I need the idle-side pivot for a small scanner cradle that a servo nods through 90°. Working outward along the axis from the inner face of the cradle's ear:

- the ear, 2 mm aluminium sheet with a reamed 4.00 hole, in which the pin must stay fast;
- a gap of 1 mm;
- a fixed cheek, 4 mm thick, that holds a shielded 684 ball bearing (4 × 9 × 4) flush with both faces. The inner ring is only 5.6 across, and nothing on the pin may rub the outer ring.

The cheek slides over the bearing last. Bearing and pin are therefore joined on the bench, and no press force may go through the balls or the servo when the pin enters the ear.

It carries half of some 0.35 kg, turns slowly, and gets no maintenance. Ten a year.

The load is about 2 N, so the fits decide everything. The pin is turned from 304 stainless, which needs no coating that would upset them.

It is 7 mm long in three steps. The seat for the ear is 4.04 mm across and 2 mm long. That stretches the 4 mm hole by 1%, past the sheet's elastic limit, so it grips hard but should be pressed only once. A 1 mm collar fills the gap and sets the bearing's place. At 5.5 mm it touches the inner ring alone. The journal is 4.005 mm and 4 mm long, a light press for the bearing, and ends flush with it.

So the bearing goes on first, up to the collar. The pin is then pushed into the ear by its own end face, and the balls see none of that force. Chamfers of 0.3 mm start both fits.

The model, in OpenSCAD:

```openscad
// Tilt pin. Bearing 684 is pressed onto its journal first, up to the collar; then it is pressed, by its own end, into the cradle's front ear.

$fn = 96;

SHEET = 2;
CHEEK_T = 4;
TILT_BEARING = [4, 9, 4];
TILT_PRESS = 0.01;

PIN_SEAT_D = TILT_BEARING[0] + 0.04;
PIN_JOURNAL_D = TILT_BEARING[0] + TILT_PRESS / 2;
PIN_COLLAR_D = 5.5;

seat = PIN_SEAT_D / 2;
journal = PIN_JOURNAL_D / 2;
collar = PIN_COLLAR_D / 2;
end = SHEET + 1 + CHEEK_T;

// Revolves a half section, given as [radius, z], about z.
module turned(points) {
    rotate_extrude() polygon(points);
}

turned([
    [0, 0],
    [seat - 0.3, 0],
    [seat, 0.3],
    [seat, SHEET],
    [collar, SHEET],
    [collar, SHEET + 1],
    [journal, SHEET + 1],
    [journal, end - 0.3],
    [journal - 0.3, end],
    [0, end]
]);
```
